- Locks coil, joints and sensor wires into one door magnet and insulates them; 40,000 a year.
- Datum, in mm: x from the magnet's middle, y from the centreline, z from the lock body's back.
- Core: 153 x 35, z 4 to 26.5, with legs of 5.5, 12 and 5.5 and slots down to z 9.5. Four M4 threads, through the outer legs at x -49 and 51, z 13, take the screws that hold it in the body and must stay free of resin.
- Coil: 165.2 x 23.6, z 9.5 to 23.8. Wire joints reach x ±84.
- Body: channel 35.3 wide, floor at z 4; from z 23 it is 38.6 wide, up to z 25. The core's back must seat on the floor.
- Neighbours stand at x ±88.5.
- Leads leave at the -x end, z 20: four of 1 mm at 2 pitch about y 0, and three thinner ones about y 14.75.
- An armature strikes the poles, and must not touch this part.
- The coil gives off 5.7 W without pause.

Resin can fill round a finished coil and its wires without force, so this part is poured: casting epoxy (entered in the program as bakelite, the nearest grade), cured in a mould round the magnet.

Within the channel the core's sides stay bare, since they have only 0.15 mm of room. Resin fills the ends, out to 176.4 mm overall. That leaves 0.3 mm to each neighbour and covers the wire joints by 4.2 mm.

Over the coil it is 2.5 mm thick and stops at z 26.3, 0.2 mm below the poles, so the armature lands on iron. Past x ±78 it steps down to z 25, level with the body, which leaves 1.2 mm over the coil's ends. A 38 mm wide flange starts at z 23.3, just above the body's ledge, and puts a 1.5 mm rim round the poles.

The underside stops at z 5. The 1 mm below it leaves room for the stubs of pour cup and riser, and the magnet seats on the core's back alone.

The outside is drafted by 1° both ways from the flange's underside, where the mould parts. The leads pass out through the -x end.

CAD program (FreeCAD, mm):

```python
"""Potting."""

from math import radians, tan
import FreeCAD as App
import Part
from FreeCAD import Vector

LENGTH = 500
HEIGHT = 25
GAP = 0.3
CORE_L, CORE_W, MID_LEG, SLOT_W, POLE_Z = 153, 35, 12, 6, 26.5
OUTER_LEG = (CORE_W - MID_LEG) / 2 - SLOT_W
YOKE_Z = 9.5
SLIT_W = 2
FLANGE_W = 38
FLOOR = 4
COVER_T = 2
LEDGE_Z = HEIGHT - COVER_T
FLANGE_Z = LEDGE_Z + GAP  # of blocks and potting
BLOCK_L = 12.5
MAGNET_X, RESIN_Z, RESIN_RIM, RESIN_DRAFT = 149, 26.3, 1.5, 1
MAGNET_L = 2 * (LENGTH / 2 - BLOCK_L - GAP - MAGNET_X)
RESIN_FOOT_Z = FLOOR + 1  # room for the stubs of pour cup and riser, so that the magnet seats on its ground back alone
BOBBIN_H, BOBBIN_WALL, BOBBIN_PLAY, BOBBIN_END_PLAY, BOBBIN_DRAFT = 14.3, 1.1, 0.2, 0.5, 0.6
BOBBIN_L = CORE_L + 2 * (SLOT_W + BOBBIN_END_PLAY - 2 * BOBBIN_PLAY)
GATE_W, GATE_STUB = 6, 0.6  # the bobbin is gated at both ends of its top flange, beyond the core
WINDING_T, TAPE_T = 3.6, 0.2  # 14 layers of 48 turns and three of tape, in a room 4.5 deep
WINDING_OUT = BOBBIN_PLAY + BOBBIN_WALL + WINDING_T
LEAD_D, LEAD_Z, LEAD_PITCH, JOINT_X = 1, 20, 2, 84  # the insulated leads are soldered on inside the resin
HALL_W = 4
HALL_PITCH = 1.27
HALL_Y = (CORE_W - OUTER_LEG) / 2


def standing_box(length, width, height, z=0, y=0):
    """A box that stands at height z, centred on x = 0 and on y."""
    return Part.makeBox(length, width, height, Vector(-length / 2, y - width / 2, z))


def make_core():
    slot_y = (MID_LEG + SLOT_W) / 2
    slots = [standing_box(CORE_L, SLOT_W, HEIGHT, YOKE_Z, y) for y in (-slot_y, slot_y)]
    return standing_box(CORE_L, CORE_W, POLE_Z - FLOOR, FLOOR).cut(slots)


def round_leg(offset):
    """The middle leg, as high as the bobbin, grown by offset, and at the ends by the bobbin's further play."""
    leg = standing_box(
        CORE_L + 2 * (offset + BOBBIN_END_PLAY - BOBBIN_PLAY), MID_LEG + 2 * offset, BOBBIN_H
    )
    upright = [e for e in leg.Edges if abs(e.Vertexes[0].Z - e.Vertexes[1].Z) > BOBBIN_H / 2]
    return leg.makeFillet(offset, upright)


def winding_room():
    """What lies between the bobbin's flanges, which thin toward their long edges."""
    rise = CORE_W / 2 * tan(radians(BOBBIN_DRAFT))
    low, high = BOBBIN_WALL, BOBBIN_H - BOBBIN_WALL
    outline = [
        (0, low),
        (CORE_W / 2, low - rise),
        (CORE_W / 2, high + rise),
        (0, high),
        (-CORE_W / 2, high + rise),
        (-CORE_W / 2, low - rise),
        (0, low),
    ]
    wire = Part.makePolygon([Vector(-MAGNET_L / 2, y, z) for y, z in outline])
    return Part.Face(wire).extrude(Vector(MAGNET_L, 0, 0))


def make_coil():
    """The bobbin's flanges and the taped winding, solid through the middle."""
    flanges = round_leg(SLOT_W - BOBBIN_PLAY).cut(winding_room())
    return flanges.fuse(round_leg(WINDING_OUT + TAPE_T))


def drafted_block(length, width, end_z):
    """A block of length by width at the underside of the flange, narrowing up or down to end_z."""
    height = abs(end_z - FLANGE_Z)
    inset = height * tan(radians(RESIN_DRAFT))
    x, y = length / 2, width / 2
    # a wedge narrows along its own y axis
    wedge = Part.makeWedge(
        -x, 0, -y, -y + inset, -x + inset,
        x, height, y, y - inset, x - inset,
    )
    turn = 90 if end_z > FLANGE_Z else -90
    return wedge.rotated(Vector(0, 0, 0), Vector(1, 0, 0), turn).translated(Vector(0, 0, FLANGE_Z))


def potted_shape():
    """The outside of the resin, drafted both ways from the underside of its flange."""
    shape = drafted_block(MAGNET_L, CORE_W, RESIN_FOOT_Z)
    for length, top in ((MAGNET_L, HEIGHT), (CORE_L + 2 * RESIN_RIM, RESIN_Z)):
        shape = shape.fuse(drafted_block(length, FLANGE_W, top))
    return shape.removeSplitter()


def make_hall_leads():
    """The sensor's three leads side by side, as one flat strip."""
    r = LEAD_D / 2
    left, right = HALL_Y - HALL_PITCH, HALL_Y + HALL_PITCH
    low, high = LEAD_Z - r, LEAD_Z + r
    wire = Part.Wire([
        Part.LineSegment(Vector(0, left, low), Vector(0, right, low)).toShape(),
        Part.Arc(Vector(0, right, low), Vector(0, right + r, LEAD_Z), Vector(0, right, high)).toShape(),
        Part.LineSegment(Vector(0, right, high), Vector(0, left, high)).toShape(),
        Part.Arc(Vector(0, left, high), Vector(0, left - r, LEAD_Z), Vector(0, left, low)).toShape(),
    ])
    return Part.Face(wire).extrude(Vector(-MAGNET_L / 2, 0, 0))


def potted_parts():
    """The room that is kept from the resin: the core with its threads plugged, the taped coil, the sensors' wiring and the leads."""
    # resin also runs into the gaps under 1 mm round the coil
    coil_room = standing_box(CORE_L, CORE_W, BOBBIN_H, YOKE_Z)
    # the bobbin's gate stubs at their largest; resin fills what they leave
    gates = standing_box(
        BOBBIN_L + 2 * GATE_STUB, GATE_W + 2 * GAP, BOBBIN_WALL, YOKE_Z + BOBBIN_H - BOBBIN_WALL
    )
    joint_w = HALL_W + SLOT_W / 2
    joints = standing_box(
        2 * JOINT_X, joint_w, SLIT_W, LEAD_Z - SLIT_W / 2, HALL_Y + HALL_W / 2 - joint_w / 2
    )
    leads = [
        Part.makeCylinder(
            LEAD_D / 2, MAGNET_L / 2, Vector(0, (i - 1.5) * LEAD_PITCH, LEAD_Z), Vector(-1, 0, 0)
        )
        for i in range(4)
    ]
    coil = make_coil().translated(Vector(0, 0, YOKE_Z))
    return make_core().multiFuse([coil_room, coil, gates, joints, *leads, make_hall_leads()])


result = potted_shape().cut(potted_parts()).removeSplitter()
Part.show(result)
```
